- Rotating hollow shaft in a robot's wrist or neck. A servo turns it, it carries the hand or head, and leads run through it.
- Datum: upper face of the gear mesh, z measured down the shaft.
- Drive: 20-tooth pinion, module 1, 6.5 wide from z = 0, on a centre 25 mm away. Up to 3 N m at the pinion.
- Bearings: two 6804 (20 x 32 x 7) with a spacer, in a block from z = 8 to 25. The inner rings are 23.8 across.
- Load side: a 1 mm ring, then a carrier with a 20 mm socket from z = 26 to 36. Two opposed screws with 3.5 mm points enter at z = 31.
- Leads need a smooth way of about 12 mm inside a 1.2 mm sleeve.
- Worst side load: 66 N, 143 mm beyond the screws.
- Turns 180 degrees, indoors. 30 a year.

Gear, journal and bore must run true to each other, so all three come from one chucking in 6061-T6. The teeth are then hobbed on the same blank. Making the wheel in one piece with the shaft also saves a key.

A 25 mm centre distance and a 20-tooth pinion leave 30 teeth. The pinion pushes with 3 / 0.010 = 300 N, about 130 MPa at the tooth root.

A 23.5 mm shoulder rests on the inner ring only, and holds the wheel 1.5 mm off the block. The journal is 20.01 mm for a press fit. Past the bearings it drops to 19.98, to slide into the socket. It ends at 35.8, 0.2 short of the socket's floor, so the carrier seats on the ring.

The 15 mm bore leaves a 2.5 mm wall. At the reamed cross holes, 66 N x 143 mm = 9.4 N m gives about 23 MPa.

The model, in build123d:

```python
"""Spindle. Hollow, with its wheel at z = 0."""

import math
from build123d import *

LEAD_IN = 0.5
BEARING_FIT = 0.01
PILOT_PLAY = 0.02
BEARINGS = {"6900": (10, 22, 6, 13.8, 14.4), "6804": (20, 32, 7, 23.8, 24.4), "6806": (30, 42, 7, 34.4, 35)}  # bore, outside, width, rings' inner edges
FORE_END = -224
WHEEL_TEETH = 30
GEAR_TOP = -199
GEAR_FACE = 6.5
BACKLASH = 0.12
WRIST_TOP = -207
SPINDLE_WAY = 15
SHOULDER_D = 23.5
CARRIER_TOP = FORE_END - 1
CARRIER_SEAT = 10
SPINDLE_D = BEARINGS["6804"][0]
DOG = (3.5, 2.5)
SPINDLE_NECK, SPINDLE = GEAR_TOP - WRIST_TOP, GEAR_TOP - CARRIER_TOP + CARRIER_SEAT - 0.2
SPINDLE_CROSS = GEAR_TOP - CARRIER_TOP + CARRIER_SEAT / 2
X, Y, Z = Vector(1, 0, 0), Vector(0, 1, 0), Vector(0, 0, 1)
ABOVE = (Align.CENTER, Align.CENTER, Align.MIN)
SIDE = Plane(origin=(0, 0, 0), x_dir=X, z_dir=-Y)
CUT = Mode.SUBTRACT


def at(point, way=Z, across=None):
    """A place whose z points along way."""
    way = Vector(way)
    return Plane(point, x_dir=across or (X if abs(way.normalized().X) < 0.9 else Y), z_dir=way).location


def polar(r, angle):
    return r * math.cos(math.radians(angle)), r * math.sin(math.radians(angle))


def boss(points, way, d, length, mode=Mode.ADD):
    with Locations(*(at(p, way) for p in points)):
        Cylinder(d / 2, length, align=ABOVE, mode=mode)


def bore(points, way, d, depth):
    boss(points, way, d, depth, CUT)


def lead_in(points, way, d):
    with Locations(*(at(p, way) for p in points)):
        Cone(d / 2 + LEAD_IN, d / 2, LEAD_IN, align=ABOVE, mode=CUT)


def seat(point, way, d, depth):
    bore([point], way, d, depth)
    lead_in([point], way, d)


def outline(corners, radius=0):
    with BuildSketch() as sketch:
        area = sum(a[0] * b[1] - b[0] * a[1] for a, b in zip(corners, [*corners[1:], corners[0]]))
        Polygon(*(corners if area > 0 else corners[::-1]), align=None)
        if radius:
            fillet(sketch.vertices(), radius)
    return sketch.sketch


def turned(profile, mode=Mode.ADD, about=Axis.Z):
    """A half section (radius, z) turned about the axis."""
    revolve(SIDE * outline(profile), about, mode=mode)


def flank(module, teeth, r, backlash):
    """Half the angle that an involute tooth takes up at radius r."""
    pitch, involute = module * teeth / 2, lambda a: math.tan(a) - a
    base = pitch * math.cos(math.radians(20))
    return math.degrees((math.pi * module / 2 - backlash) / (2 * pitch) + involute(math.radians(20)) - involute(math.acos(base / max(r, base))))


def spur_gear(teeth):
    """Module 1, a tooth on +x."""
    radii = [teeth / 2 - 1.25, max(teeth / 2 * math.cos(math.radians(20)), teeth / 2 - 0.9), teeth / 2 + 0.1, teeth / 2 + 1]
    edges = []
    for k in range(teeth):
        up, down, next_up = ([polar(r, 360 * j / teeth + s * flank(1, teeth, r, BACKLASH)) for r in radii] for j, s in ((k, -1), (k, 1), (k + 1, -1)))
        edges += [Edge.make_line(up[0], up[1]), Edge.make_three_point_arc(*up[1:]), Edge.make_line(up[3], down[3]),
                  Edge.make_three_point_arc(*down[:0:-1]), Edge.make_line(down[1], down[0]), Edge.make_line(down[0], next_up[0])]
    return Face(Wire(edges))


r, pilot, c, step = (SPINDLE_D + BEARING_FIT) / 2, (SPINDLE_D - PILOT_PLAY) / 2, LEAD_IN, GEAR_TOP - FORE_END
with BuildPart() as part:
    extrude(spur_gear(WHEEL_TEETH), GEAR_FACE, dir=Z)
    turned([(0, GEAR_FACE), (SHOULDER_D / 2, GEAR_FACE), (SHOULDER_D / 2, SPINDLE_NECK), (r, SPINDLE_NECK), (r, step), (pilot, step + c), (pilot, SPINDLE - c), (pilot - c, SPINDLE), (0, SPINDLE)])
    seat((0, 0, 0), Z, SPINDLE_WAY, SPINDLE)
    lead_in([(0, 0, SPINDLE)], -Z, SPINDLE_WAY)
    bore([(0, -SPINDLE_D, SPINDLE_CROSS)], Y, DOG[0], 2 * SPINDLE_D)  # for the carrier's two dog points

result = part.part
```
